A tyre is needed for a small indoor robot, 40,000 a year, on a plastic rim 25 mm wide. The rim has a seat of 52 mm diameter and 2.4 mm width at each edge, and between the seats a band that rises to 53.4 mm; its axle runs 33.5 mm above the floor. The tyre must pass up to 2.4 N of thrust and carry 2.5 N on smooth dry floors, also while the robot turns on the spot, and it has to stay on the rim without glue.

Grip on a smooth floor and a stretch fit both point to soft rubber, pressed and cured in a mould. The bore is 50.9 mm, 1.1 mm under the seat, so the tyre holds itself. Its two edges are 2.4 mm thick and sit on either side of the rim's band, which keeps them in place.

Between the edges the tyre is hollow. This saves rubber and lets the tread give a little. The wall under the tread is 1.5 mm.

The outside is 67 mm across in the middle and crowned to a 32 mm radius, so the outer blocks lie about 2 mm lower at their far ends. The car then stands on the two middle rows of blocks, and scrubs less when it turns on the spot. Four rows of 24 blocks stand 0.7 mm high; the two middle rows slant to a chevron. A chamfer on the inner edges helps the tyre over the rim.

The part in CadQuery (millimetres):

```python
"""Tyre."""

import math
import cadquery as cq

WHEEL_D = 67
WHEEL_W = 25
RIM_R = 26
BEAD_W = 2.4
TREAD_H, TREAD_WALL, TREAD_R, SHOULDER_R, TYRE_STRETCH, TREAD_PITCHES = 0.7, 1.5, 32, 1.2, 0.55, 24
BLOCK_L, BLOCK_SLANT, BLOCK_TOP_R, MIDDLE_ROW, SHOULDER_ROW = 6, 2.4, 12, (1.1, 5.9), (7.6, 11.9)


def crown_radius(across, depth=0):
    """The radius of the tread, or of a layer so deep under it, that far from the middle of the tyre."""
    return WHEEL_D / 2 - TREAD_R + math.sqrt((TREAD_R - depth) ** 2 - across**2)


def tyre_section(depth, inset=0):
    """The crowned section, so deep under the tread and so far inside each side wall."""
    shoulder = crown_radius(WHEEL_W / 2 - inset, depth)
    return (
        cq.Sketch()
        .segment((0, inset), (shoulder, inset))
        .arc((shoulder, inset), (crown_radius(0, depth), WHEEL_W / 2), (shoulder, WHEEL_W - inset))
        .segment((shoulder, WHEEL_W - inset), (0, WHEEL_W - inset))
        .segment((0, WHEEL_W - inset), (0, inset))
        .assemble()
        .vertices(">X")
        .fillet(SHOULDER_R)
    )


def middle_block():
    """A slanted block of the tread; with its mirror image it makes a chevron."""
    wires = []
    for across, shift in zip(MIDDLE_ROW, (-BLOCK_SLANT / 2, BLOCK_SLANT / 2)):
        start, middle, end = [
            (math.sqrt(crown_radius(across) ** 2 - y * y), y)
            for y in (shift - BLOCK_L / 2, shift, shift + BLOCK_L / 2)
        ]
        wires.append(
            cq.Workplane("XY", origin=(0, 0, across))
            .moveTo(*start)
            .threePointArc(middle, end)
            .lineTo(RIM_R, shift + BLOCK_L / 2)
            .lineTo(RIM_R, shift - BLOCK_L / 2)
            .close()
            .val()
        )
    return cq.Solid.makeLoft(wires, True)


def shoulder_block():
    """A square block of the tread, in line with the outer end of the slanted one."""
    near, far = SHOULDER_ROW
    start, angle = (math.degrees(length / crown_radius(near)) for length in ((BLOCK_SLANT - BLOCK_L) / 2, BLOCK_L))
    return (
        cq.Workplane("XZ")
        .moveTo(crown_radius(near), near)
        .radiusArc((crown_radius(far), far), -BLOCK_TOP_R)
        .lineTo(RIM_R, far)
        .lineTo(RIM_R, near)
        .close()
        .revolve(angle, (0, 0, 0), (0, 1, 0))
        .rotate((0, 0, 0), (0, 0, 1), start)
        .val()
    )


blocks = [middle_block(), shoulder_block()]
blocks += [block.mirror("XY") for block in blocks]
tread = [
    block.moved(cq.Location((0, 0, WHEEL_W / 2), (0, 0, 1), i * 360 / TREAD_PITCHES))
    for i in range(TREAD_PITCHES)
    for block in blocks
]
cavity = cq.Workplane("XZ").placeSketch(tyre_section(TREAD_H + TREAD_WALL, BEAD_W)).revolve(360, (0, 0, 0), (0, 1, 0))

result = (
    cq.Workplane("XZ")
    .placeSketch(tyre_section(TREAD_H))
    .revolve(360, (0, 0, 0), (0, 1, 0))
    .union(cq.Workplane("XY").newObject(tread))
    .cut(cavity)
    .cut(cq.Workplane("XY").circle(RIM_R - TYRE_STRETCH).extrude(WHEEL_W))
    .faces("<Z or >Z")
    .edges(cq.selectors.RadiusNthSelector(0))
    .chamfer(TYRE_STRETCH)
)
```
